- Seals the cast base of a power connector to the flat top of a motor frame, IP67.
- Datum: the connector's centre; x towards the shaft tip, y across.
- Base underside: 39.6 square, with a foot 44 wide from x = −17 to −29.6.
- M3 screws at (−23, ±14.5) and (9.5, ±9), about 1.1 kN each. The second pair pulls on a floor only 3 mm thick.
- Leads pass through the base at x = −27 to −11, y = ±6.7.
- An earth lug needs a clear window at x = −8 to 1, y = −11 to 15.
- The finished joint is 0.8 mm high.
- The frame passes 100 °C; oil mist outside.
- Yearly need: 12,000.

The screws give 4.4 kN in all, and that settles the shape. I estimate 3 to 4.2 MPa to squeeze 60 Shore A sheet by a fifth. A sheet open only for the leads and the earth lug has about 1570 mm² and would need at least 4.7 kN. Cut back to a rim 3.5 wide it has about 1020 mm² and needs 3.1 to 4.3 kN. Behind the leads' opening the rim is only 3 wide, and the base presses 2.6 of that. The upper end is close to the limit, so the seal must be tested.

A bar 7 mm wide crosses the inside at x = 9.5. Without it the thin floor would bend down under its two screws. The large opening beside the bar leaves the earth lug free.

The sheet is 1 mm thick, for a joint of 0.8. HNBR stands the frame's heat, which NBR does not. A steel-rule die cuts the outline, openings and snug 3.2 screw holes together.

The model, in CadQuery:

```python
"""Base gasket. A narrow rim, with a bar that backs the floor under its screws."""

import cadquery as cq

GASKET = 1
SNUG_HOLE = 3.2
BASE_W = 39.6
DUCT_TO = -29
FOOT_FROM = -17
FOOT_W = 44
FOOT_SCREWS = [(-23, -14.5), (-23, 14.5)]
FLOOR_SCREWS = [(9.5, -9), (9.5, 9)]
GASKET_RIM, GASKET_BAR = 3.5, 7


def patch(x0, x1, y0, y1, radius):
    return (
        cq.Workplane("XY")
        .box(x1 - x0, y1 - y0, GASKET, centered=False)
        .edges("|Z")
        .fillet(radius)
        .translate((x0, y0, 0))
    )


DUCT_ROOM = (DUCT_TO + 2, -11, -6.7, 6.7, 2)


def base_outline():
    side = [
        (BASE_W / 2, BASE_W / 2),
        (FOOT_FROM, BASE_W / 2),
        (FOOT_FROM, FOOT_W / 2),
        (DUCT_TO - 1, FOOT_W / 2),
    ]
    return side + [(x, -y) for x, y in reversed(side)]


half, bar_at = BASE_W / 2 - GASKET_RIM, FLOOR_SCREWS[0][0]

# inner corners where the foot meets the base, then the foot, then the far end
gasket = (
    cq.Workplane("XY")
    .polyline(base_outline())
    .close()
    .extrude(GASKET)
    .edges("|Z and (not >Y) and (not <Y) and (not >X)")
    .fillet(0.6)
    .edges("|Z and (>Y or <Y)")
    .fillet(1)
    .edges("|Z and >X")
    .fillet(2)
)

screws = (
    cq.Workplane("XY")
    .pushPoints(FOOT_SCREWS + FLOOR_SCREWS)
    .circle(SNUG_HOLE / 2)
    .extrude(GASKET)
)

result = (
    gasket
    .cut(patch(*DUCT_ROOM))
    .cut(patch(-half, bar_at - GASKET_BAR / 2, -half, half, 1.5))
    .cut(patch(bar_at + GASKET_BAR / 2, half, -half, half, 1.5))
    .cut(screws)
)
```
